Elevator and rudder of a small aircraft turn on hexagon bars that pass through a printed nylon tail cone. A hexagon cannot run in a round hole, so each place needs a bearing surface.

- Bar: aluminium hexagon, 3 mm across flats.
- Tail cone: bores reamed to 7 mm. The elevator's two are 10 mm deep, the rudder's one about 8.6 mm.
- The control surface's root face must stay 0.5 mm outside the elevator's bores and 1.4 mm outside the rudder's. The part may set this gap.
- Motion: 25° each way at most, dry, without noticeable play.
- Load: about 5 N across the bar. The part passes no torque.
- It goes in from outside, after the bar.
- 300 a year, three for each aircraft.

I make a small round sleeve that fits the bar and turns in the nylon. Aluminium 6061-T6 against PA12 runs dry at this load: 5 N on 6.9 × 8 mm is under 0.1 MPa.

It is turned to 6.92 mm, 0.08 mm under the bore, and then broached with a hexagon of 3.05 mm across flats. The 0.05 mm lets it slide along the bar and leaves room for a film of glue.

At 9.5 mm long, flange included, it suits all three places. In the elevator's bores 9 mm are inside and the flange of 0.5 mm stands out. The surface's root rests on that end. In the rudder's bore about 8 mm are inside. One end has a 0.4 mm chamfer that leads it into the nylon.

A plain sleeve would not hold the gap. Without a shoulder it could slide further into the bore with bar and surface until the root rubs on the cone, and the 0.5 or 1.4 mm is gone. So it has a flange 8.5 mm across at the end without the chamfer, within the 9.5 mm: 0.5 mm thick for the elevator and 1.4 mm for the rudder. That makes two versions, 200 and 100 a year. The program draws the elevator's; for the rudder's, `flange_t` is set to 1.4.

The elevator's two flanges have the cone between them and must not pinch it. The second sleeve is therefore glued to the bar with a slip of 0.1 mm paper under its flange, which is drawn out before the elevator goes on.

The model, in FreeCAD:

```python
"""Journal."""

import math

import FreeCAD as App
import Part
from FreeCAD import Vector

hex_af = 3
journal_d = 7
hex_play, journal_length, journal_play = 0.1, 9.5, 0.08
flange_d, flange_t = 8.5, 0.5  # thickness for the elevator; 1.4 for the rudder


def hexagon(play=0.0):
    r = (hex_af + play) / 2 / math.cos(math.pi / 6)
    points = [
        Vector(r * math.cos(math.radians(a)), r * math.sin(math.radians(a)), 0)
        for a in range(0, 360, 60)
    ]
    return Part.Face(Part.makePolygon(points + points[:1]))


# runs in a reamed bore of the tail cone
journal = Part.makeCylinder((journal_d - journal_play) / 2, journal_length)
top_edges = [e for e in journal.Edges if e.CenterOfMass.z > journal_length - 0.01]
journal = journal.makeChamfer(0.4, top_edges)
flange = Part.makeCylinder(flange_d / 2, flange_t)  # stays outside the bore and sets the surface's gap
journal = journal.fuse(flange).removeSplitter()
journal = journal.cut(hexagon(hex_play / 2).extrude(Vector(0, 0, journal_length)))

result = journal.removeSplitter()
Part.show(result)
```
